An actuator on each side of a mower raises the deck by swinging two bell cranks together. A link must join the cranks and take the actuator's thrust. The datum is the rear crank's pin, with positions forward and up.

- Crank pins at (0, 0) and (400, 0). Each carries a bronze bush, 13.9 mm outside, with 8.5 mm between its flange and a washer; the link turns on it.
- Actuator pin at (171, 54), 10 mm in diameter. The rod comes from the rear and is 23 mm thick. Its fork has a slot 8.5 mm wide that reaches 20 mm behind the pin.
- Thrust up to 3,000 N, nearly parallel to the line of the crank pins: it points forward, and up to 5° down when the deck is lowest.
- Hands reach this area in service. Mud and wet grass.
- 600 a year.

Bushes and fork both leave 8.5 mm, so the link is a flat 8 mm plate. One laser cut gives the whole outline, and S235 suffices.

The thrust acts 54 mm above the crank pins, so it also bends the bar. The pins answer with 3,000 × 54 / 400 = 405 N up and down. At 5° the thrust also presses down with 260 N, which adds 260 × 171 / 400 = 111 N at the front pin. Just ahead of the lug, 180 mm from the front pin, these 516 N make 93 N m. A bar 30 mm deep sees 77 MPa of bending there. If the front crank takes the whole thrust, compression adds 3,000 / (30 × 8) = 13 MPa. The sum of 90 MPa is well below the 235 MPa at which S235 yields.

The lug stands on a foot 69 mm long. Its front edge slopes far forward, to brace it against the thrust. Its rear edge is steep and stays about 16 mm behind the pin at the rod's lower side, inside the 20 mm slot.

The end eyes are reamed to 14 mm to turn on the bushes, and the actuator's eye is 10.3 mm. Outline edges are broken by 0.3 mm for the hands.

The model, in FreeCAD:

```python
"""Tie bar."""

import FreeCAD as App
import Part
from FreeCAD import Vector

EDGE_BREAK = 0.3  # brushed onto the cut edges that a hand meets
PIVOT_Y = (-80, 320)
LINK_T = 8
LINK_W = 30
LINK_HOLE = 14
TIE_LUG = (171, 54)  # the actuator's pin from the tie bar's rear hole


def holes(part, points, diameter):
    """Through holes, square to the XY plane."""
    for x, y in points:
        part = part.cut(Part.makeCylinder(diameter / 2, LINK_T + 2, Vector(x, y, -1)))
    return part


def break_edges(part, thickness, size):
    """Chamfers the outline of a sheet piece on both faces."""
    edges = [e for e in part.Edges if abs(e.CenterOfMass.z - thickness / 2) > thickness / 2 - 0.01]
    return part.makeChamfer(size, edges)


span, u, v, r = PIVOT_Y[1] - PIVOT_Y[0], TIE_LUG[0], TIE_LUG[1], LINK_W / 2

bar_outline = Part.Wire([
    Part.LineSegment(Vector(0, -r, 0), Vector(span, -r, 0)).toShape(),
    Part.Arc(Vector(span, -r, 0), Vector(span + r, 0, 0), Vector(span, r, 0)).toShape(),
    Part.LineSegment(Vector(span, r, 0), Vector(0, r, 0)).toShape(),
    Part.Arc(Vector(0, r, 0), Vector(-r, 0, 0), Vector(0, -r, 0)).toShape(),
])
bar = Part.Face(bar_outline).extrude(Vector(0, 0, LINK_T))

lug_outline = Part.makePolygon([
    Vector(u - 22, 0, 0),
    Vector(u + 60, 0, 0),
    Vector(u + 9, v + 13, 0),
    Vector(u - 13, v + 13, 0),
    Vector(u - 22, 0, 0),
])
lug = Part.Face(lug_outline).extrude(Vector(0, 0, LINK_T))
# the two upright edges at the lug's tip
tip_edges = [e for e in lug.Edges
             if abs(e.CenterOfMass.z - LINK_T / 2) < 0.01 and abs(e.CenterOfMass.y - (v + 13)) < 0.01]
lug = lug.makeFillet(10, tip_edges)

part = bar.fuse(lug).removeSplitter()
# the holes stay sharp, so the outline is chamfered before they are cut
part = break_edges(part, LINK_T, EDGE_BREAK)
part = holes(part, [(0, 0), (span, 0)], LINK_HOLE)
part = holes(part, [(u, v)], 10.3)

result = part
Part.show(result)
```
